On a cargo drone the right rear arm folds 116° about an upright pin. A guard that turns with the arm must close the gap round that hinge.

Datum: pin axis and arm centre line; x along the arm, angles anticlockwise from above, in mm.

- The arm turns between plates at z ±40, with round ends 154 across. Screw heads stand up to 2.8 above the lower plate, in the guard's way.
- The arm is 66 across from x 32 to 124, and has a level M5 cross bolt at x 102.
- Two fixed posts, 18 across with their rubber, stand 59 from the pin, at −45° and 161° with the arm open. The arm slides in between the plates lengthwise, folded by 15°, with the guard on it.
- Leads up to 6.5 thick, within 10 of mid-height, cross the guard's line near 250° with the arm open and near 140° folded.
- The guard goes onto the arm from above.
- Outdoors; 120 a year.

The shape is a ring with gaps, a groove and inward lips. A mould would need several slides, too much for 120 pieces, so it is sintered in PA12.

The ring is 154 mm across, flush with the plates' round ends, and mostly 1.8 mm thick. It runs from z −36 to 38, so it passes 1.2 mm above the lower plate's screw heads and turns without rubbing. Inside it is at least 141 mm wide; the posts reach 68 mm from the pin and stay clear.

The back is open from 142° to 268°. As the arm slides in, both posts pass through this opening, and the leads lie in it while the arm is open. Folding brings the leads toward 140°, so a window 28 mm high extends the opening to 124°. The rest of the wall stays whole there.

At the front a slot 66.6 mm wide, open downward, lets the ring drop over the arm. Two 3 mm tabs lie against the arm's flanks, and the existing cross bolt holds them.

The model, in CadQuery:

```python
"""Right hinge shroud."""

import math
import cadquery as cq

SIDES = (-1, 1)  # the arm's flanks, toward -y and +y
ARM_Z = 808
CLEAR = {2.5: 2.9, 3: 3.4, 3.5: 4, 4: 4.5, 5: 5.5, 6: 6.6, 8: 8.1}  # holes that screws pass through
SLEEVE_D = 66
CROSS_BOLT_R = 102
WALL = 1.8
SHROUD_D, SHROUD_LOW, SHROUD_TOP, SHROUD_TAB, SHROUD_GAP, SHROUD_WINDOW = 154, 772, 846, 3, (142, 268), (124, 200)


def polar(r, angle, about=(0, 0)):
    return (about[0] + r * math.cos(math.radians(angle)), about[1] + r * math.sin(math.radians(angle)))


def turned(profile):
    """A body of revolution about z through (diameter, z) points."""
    return cq.Workplane("XZ").polyline([(d / 2, z) for d, z in profile]).close().revolve(360, (0, 0, 0), (0, 1, 0))


def make_right_hinge_shroud():
    """Turns with the rear arm. Its open back passes the posts as the arm slides in, and the cables pass its window."""
    low, top, half = SHROUD_LOW - ARM_Z, SHROUD_TOP - ARM_Z, SLEEVE_D / 2
    shroud = turned([(SHROUD_D - 2 * WALL - 6, low), (SHROUD_D, low), (SHROUD_D, 16), (SHROUD_D - 3, 18), (SHROUD_D - 9, 20), (SHROUD_D - 9, 27), (SHROUD_D, 31), (SHROUD_D, top),
                     (SHROUD_D - 9 - 2 * WALL, top), (SHROUD_D - 9 - 2 * WALL, 18), (SHROUD_D - 2 * WALL, 14), (SHROUD_D - 2 * WALL, low + 3)])
    for (start, end), reach in ((SHROUD_GAP, 40), (SHROUD_WINDOW, 14)):
        sector = [(0, 0)] + [polar(150, start + (end - start) * k / 3) for k in range(4)]
        shroud = shroud.cut(cq.Workplane("XY").polyline(sector).close().extrude(reach, both=True))
    for side in SIDES:
        tab = cq.Workplane("XY", origin=(66, side * (half + SHROUD_TAB / 2), 0)).box(
            CROSS_BOLT_R + 10 - 66, SHROUD_TAB, 24, centered=(False, True, True)
        )
        shroud = shroud.union(tab)
    r = half + 0.3
    sleeve = (
        cq.Workplane("YZ", origin=(40, 0, 0))
        .moveTo(-r, -50)
        .lineTo(r, -50)
        .lineTo(r, 0)
        .threePointArc((0, r), (-r, 0))
        .close()
        .extrude(38)
    )
    bolt = cq.Workplane("XZ").center(CROSS_BOLT_R, 0).circle(CLEAR[5] / 2).extrude(50, both=True)
    return shroud.cut(sleeve).cut(bolt)


result = make_right_hinge_shroud()
```
